The underside of a robot's base is closed by a 3 mm plate that must keep out wash water to IP67. The plate is a disc of 90 mm radius with a tail 136 mm wide that reaches 132 mm behind the centre. Thirteen M3 screws hold it: seven on an 84.5 mm radius, every 40° from -120° to 120° as measured from straight ahead, and six at 80 and 118 mm back by 63 mm either side, and 127 mm back by 22 mm either side. The opening it covers is about 81 mm in radius, with a tail 118 mm wide to 122 mm back. Plate, seal and the 1.65 mm screw heads must all stay inside a recess 6 mm deep and 0.5 mm larger than the plate all round, as the base stands flat on its mounting. The plate is fitted with the robot upside down. 4000 robots are made a year.

The recess sets the thickness. After the 3 mm plate and 1.65 mm heads, 1.35 mm is left for the seal. Nitrile sheet of 1 mm, squeezed to 0.8 mm, leaves the heads 0.55 mm inside the mounting face. A soft grade, 40 Shore A, closes under small screws without bowing the plate.

The outside follows the plate. The band is 8 mm wide, which covers most of the land round the opening. It widens round each screw so that at least 3.5 mm of rubber surrounds the hole. Inside the seven screws of the round part only 84.5 - 1.5 - 81 = 2 mm of it lies on the land, and the rest overhangs the opening. Those 2 mm are next to the screw, where the plate presses hardest, so water can't pass by the thread.

The holes are 3 mm, the nominal size of the screws. An M3 thread measures 2.87 to 2.98 mm outside, so the rubber doesn't grip it. The gasket lies on the floor of the upturned recess, whose wall keeps it in place to 0.5 mm while the plate goes on. A flat outline with round holes needs only a steel-rule die, which is cheap at this volume.

The model, in CadQuery:

```python
"""Bottom gasket."""

import math
import cadquery as cq

GASKET = 1


def polar(radius, angle, centre=(0, 0)):
    return centre[0] + radius * math.cos(math.radians(angle)), centre[1] + radius * math.sin(math.radians(angle))


BOTTOM_R = 90
BOTTOM_TAIL = (132, 136)
BOTTOM_SCREWS = [*(polar(84.5, a) for a in range(-120, 121, 40)), *((x, side * y) for x, y in ((-80, 63), (-118, 63), (-127, 22)) for side in (1, -1))]


def opening(inner, screws, boss):
    """The gasket's window: its edge runs round each screw at the radius boss."""
    return inner.cut(cq.Workplane("XY").pushPoints(screws).circle(boss).extrude(GASKET))


def bottom_outline(inset=0):
    length, width = BOTTOM_TAIL
    tail = (
        cq.Workplane("XY")
        .box(length - inset, width - 2 * inset, GASKET, centered=(True, True, False))
        .edges("|Z")
        .fillet(10)
        .translate(((inset - length) / 2, 0, 0))
    )
    return cq.Workplane("XY").circle(BOTTOM_R - inset).extrude(GASKET).union(tail)


outer = bottom_outline()
inner = bottom_outline(8)
screws = BOTTOM_SCREWS
d = 3

holes = cq.Workplane("XY").pushPoints(screws).circle(d / 2).extrude(GASKET)

result = outer.cut(opening(inner, screws, d / 2 + 3.5)).cut(holes)
```
